Two of these pieces close round a drone's leg strut and its skid to join them at a right angle. The skid is a 16 mm tube with 1 mm wall, crossed at mid-length by a 4.4 mm hole. The strut is a 25 mm tube in the same plane; it ends 9.4 mm above the skid's axis and has a 4.1 mm cross hole 20 mm from that end, for a 4 × 30 mm steel pin. Both holes run square to the plane of the tubes. Rubber rings 26 mm across sit on the skid from 27 mm either side of the middle, and must touch the ground before this part does. A hard landing on one leg puts 324 N on the joint. The joint lives outdoors in wet grass, and 80 pieces are needed a year.

Splitting the joint along the plane of both tubes lets one shape serve as either half: turned round, each piece's screw holes meet the other's nut pockets. Nylon powder printing then gives bores, pegs and pockets without tools.

The pin carries the landing load, since the strut's end stops just short of the floor. Each half bears on about 2.5 × 4 mm of pin, so 324 N gives some 16 MPa, which nylon can take. The pin's hole is blind, so the pin can't work out.

- A 4 mm peg enters the skid's hole and centres it.
- The sleeve round the skid is 22 mm across, so the 26 mm rubber rings reach the ground before it. It is 54 mm long, to end at the rings.
- The socket reaches 50 mm above the skid's axis and has a 4 mm wall. Screws at its floor and its mouth resist the strut's bending.
- The faces stand 0.6 mm apart, so the four screws really grip both tubes.

The model, in build123d:

```python
"""Tee half. Two pairs of screws close its socket, at the floor and at the mouth."""

import math
from build123d import *

def cos(degrees):
    return math.cos(math.radians(degrees))


SIDES = (1, -1)
UP = (0, 0, 1)
FORE = (1, 0, 0)
LEFT = (0, 1, 0)
STANDING = (Align.CENTER, Align.CENTER, Align.MIN)
M3_CLEAR = 3.4
NUT_POCKET = 5.8
CLAMP_GAP = 0.6
TUBE_D = 25
KEY_HOLE_AT = 20
PEG_D = 4
EAR_D = 10
EAR_H = 7
HIP_Z = 319
LEG_SPLAY = 28
SKID_D = 16
SKID_CAP_D = 28
LEG_L = (HIP_Z - SKID_CAP_D / 2) / cos(LEG_SPLAY)
STRUT_L = 318
SOCKET_FLOOR = 18
TEE_D, TEE_H, TEE_SLEEVE_D, TEE_L, TEE_SCREW_X, TEE_SCREW_Z = 33, 50, 22, 54, 18.5, (13, 43)
TEE_FLOOR = LEG_L - SOCKET_FLOOR - STRUT_L
TEE_PIN_L = 30
TEE_PIN_HOLE = 4.1


def on(at, way=UP):
    return Plane(at, z_dir=way).location


def rod(at, way, d, length, mode=Mode.ADD):
    with Locations(on(at, way)):
        Cylinder(d / 2, length, align=STANDING, mode=mode)


def hole(at, way, d, depth):
    rod(at, way, d, depth, Mode.SUBTRACT)


def hexagon(across_flats, place=Location()):
    with BuildSketch(place) as sketch:
        RegularPolygon(across_flats / 2, 6, major_radius=False)
    return sketch.sketch


def turned(profile):
    """A solid of revolution about Z from its half section (radius, z)."""
    with BuildPart() as part:
        with BuildSketch(Plane.XZ):
            Polygon(*profile, align=None)
        revolve(axis=Axis.Z)
    return part.part


low, high = TEE_SCREW_Z
with BuildPart() as part:
    Cylinder(TEE_SLEEVE_D / 2, TEE_L, rotation=(0, 90, 0))
    chamfer(part.edges().filter_by(GeomType.CIRCLE), 1.5)
    add(turned([(0, -2), (TEE_SLEEVE_D / 2 - 1, -2), (TEE_D / 2, 8), (TEE_D / 2, TEE_H - 2), (TEE_D / 2 - 1, TEE_H), (0, TEE_H)]))
    with BuildSketch(Plane.XZ):
        with Locations((0, (low + EAR_D / 2) / 2)):
            RectangleRounded(2 * TEE_SCREW_X + EAR_D, low + EAR_D / 2, EAR_D / 2)
        with Locations((0, high - 1)):
            RectangleRounded(2 * TEE_SCREW_X + EAR_D, EAR_D + 4, EAR_D / 2)
    extrude(amount=EAR_H, both=True)
    split(bisect_by=Plane((0, CLAMP_GAP / 2, 0), z_dir=LEFT))
    hole((-TEE_L / 2, 0, 0), FORE, SKID_D, TEE_L)
    hole((0, 0, TEE_FLOOR - 0.5), UP, TUBE_D, TEE_H)
    rod((0, SKID_D / 2 - 1.5, 0), LEFT, PEG_D, 3)  # peg that centres the skid
    hole((0, 0, TEE_FLOOR + KEY_HOLE_AT), LEFT, TEE_PIN_HOLE, TEE_PIN_L / 2 + 0.2)
    for z in TEE_SCREW_Z:
        for s in SIDES:
            hole((s * TEE_SCREW_X, 0, z), LEFT, M3_CLEAR, EAR_H)
        extrude(hexagon(NUT_POCKET, Pos(-TEE_SCREW_X, EAR_H, z) * Rot(90, 0, 0)), 2, mode=Mode.SUBTRACT)

result = part.part
```
